- The rear wall and floor of a hollow machine leg, between two flat side walls 85 mm apart.
- Datum: drive axle, y forward, z up; across, the middle of the gap.
- The side walls' edges run (545,-88), (-62,-58), (-62,66), (35,300), and up to a top cap whose underside is at z 513.
- Two M16 cable sockets enter the upright part at z 414 and 470, 11.5 mm outboard of the middle.
- A guard inside is held by two M5 screws through the floor, at y -39 and -9. It covers the chain's rear sprocket, up to z 56 and forward to y 35; the chain runs on in front of it.
- Above the guard, the lift's carriage slides between z 230 and 500, 4 mm from the inside of the upright part. It keeps to the inboard half of the gap, beside the sockets.
- Water that gets in must run out.
- It is welded to the inner side wall and shares the leg's bending.
- Works in a muddy furrow; 150 needed yearly.

One strip can make both the wall and the floor. It is laser cut from 2 mm S235, 85 mm wide, and bent three times to the side walls' edges, with inside radii of 2 mm. That leaves no seam to weld or to rust at the heel, and the folds stiffen the leg.

The floor falls 30 mm over its 607 mm length toward the front, so a 10 mm drain at y 527 sits near its lowest point.

The sockets get 16.5 mm holes, off the middle to the outboard side, which makes this piece right-handed. Two 5.5 mm holes in the floor take the guard's screws from below. Two 28 mm holes stand in the heel, at z -29 and 33; a finger can pass them, so the guard inside has to stay. It covers no more than these two, so the back is closed above them. In the upright part, the lift's carriage slides past 4 mm behind the wall and could shear a finger in any open hole; holes in the slope would lie nearer to the lift or the chain than the 120 mm that ISO 13857 asks for such a hole.

The model, in CadQuery:

```python
"""Right leg back. x = 0 is the middle of the gap; the drive axle lies at y 5, z 200."""

import cadquery as cq

CLEAR = {3: 3.4, 4: 4.5, 5: 5.5, 6: 6.6, 8: 9, 10: 11}
THIN = 2
GLAND_HOLE = 16.5
LEG_IN, LEG_W, LEG_T, LEG_TOP = 600, 90, 3, 716
LEG_ROOM = LEG_W - LEG_T - THIN
LEG_MIDDLE = LEG_IN + LEG_T + LEG_ROOM / 2
COLUMN_REAR = 40
HEEL_Y = -57
LEG_TOE = (550, 112)
LEG_BACK = [LEG_TOE, (HEEL_Y, 142), (HEEL_Y, 266), (COLUMN_REAR, 500), (COLUMN_REAR, LEG_TOP - LEG_T)]
BACK_HOLE = 28
BACK_HOLES = [(HEEL_Y, 171), (HEEL_Y, 233)]  # only where the guard keeps fingers out
LEG_SOCKETS = {"Lift": 670, "Wheel": 614}
SOCKET_X = 657
LEG_DRAIN_Y = 532
GUARD_SCREW_Y = (-34, -4)


def fillet_at(body, points, r):
    """Round the edges along x whose middles lie at the (y, z) points."""
    edges = [body.edges(cq.NearestToPointSelector((0, y, z))).val() for y, z in points]
    return body.newObject(edges).fillet(r)


def folded(points, t, width):
    """A strip whose one skin runs through the (y, z) points; its metal lies to the left, its bends have the radius t inside."""
    ways = [(cq.Vector(*b) - cq.Vector(*a)).normalized() for a, b in zip(points, points[1:])]
    other, inside, outside = [], [], []
    for k, p in enumerate(points):
        u, v = ways[max(k - 1, 0)], ways[min(k, len(ways) - 1)]
        reach = t / (1 + u.dot(v))
        q = (p[0] - reach * (u.y + v.y), p[1] + reach * (u.x + v.x))
        other.append(q)
        turn = u.cross(v).z
        if abs(turn) > 1e-9:
            inside.append(q if turn > 0 else p)
            outside.append(p if turn > 0 else q)
    strip = cq.Workplane("YZ").polyline(points + other[::-1]).close().extrude(width / 2, both=True)
    return fillet_at(fillet_at(strip, inside, t), outside, 2 * t)


X = cq.Vector(1, 0, 0)
FLOOR_WAY = (cq.Vector(0, *LEG_TOE) - cq.Vector(0, *LEG_BACK[1])).normalized()


def on_floor(y):
    """A place on the sloping floor of the leg, measured along it from the heel."""
    return (0, (y - HEEL_Y) / FLOOR_WAY.y)


side = 1

heel = cq.Workplane("XZ", origin=(0, HEEL_Y, 0))
column = cq.Workplane("XZ", origin=(0, COLUMN_REAR, 0))
floor = cq.Workplane(
    cq.Plane(origin=(0, *LEG_BACK[1]), xDir=X, normal=X.cross(FLOOR_WAY))
).workplane(offset=THIN)

back = (
    folded(LEG_BACK[::-1], THIN, LEG_ROOM)
    .copyWorkplane(heel)
    .pushPoints([(0, z) for _, z in BACK_HOLES])
    .hole(BACK_HOLE, THIN)
    .copyWorkplane(column)
    .pushPoints([(side * (SOCKET_X - LEG_MIDDLE), z) for z in LEG_SOCKETS.values()])
    .hole(GLAND_HOLE, THIN)
    .copyWorkplane(floor)
    .pushPoints([on_floor(y) for y in GUARD_SCREW_Y])
    .hole(CLEAR[5], THIN)
    .copyWorkplane(floor)
    .pushPoints([on_floor(LEG_DRAIN_Y)])
    .hole(10, THIN)  # drain
)

result = back
```
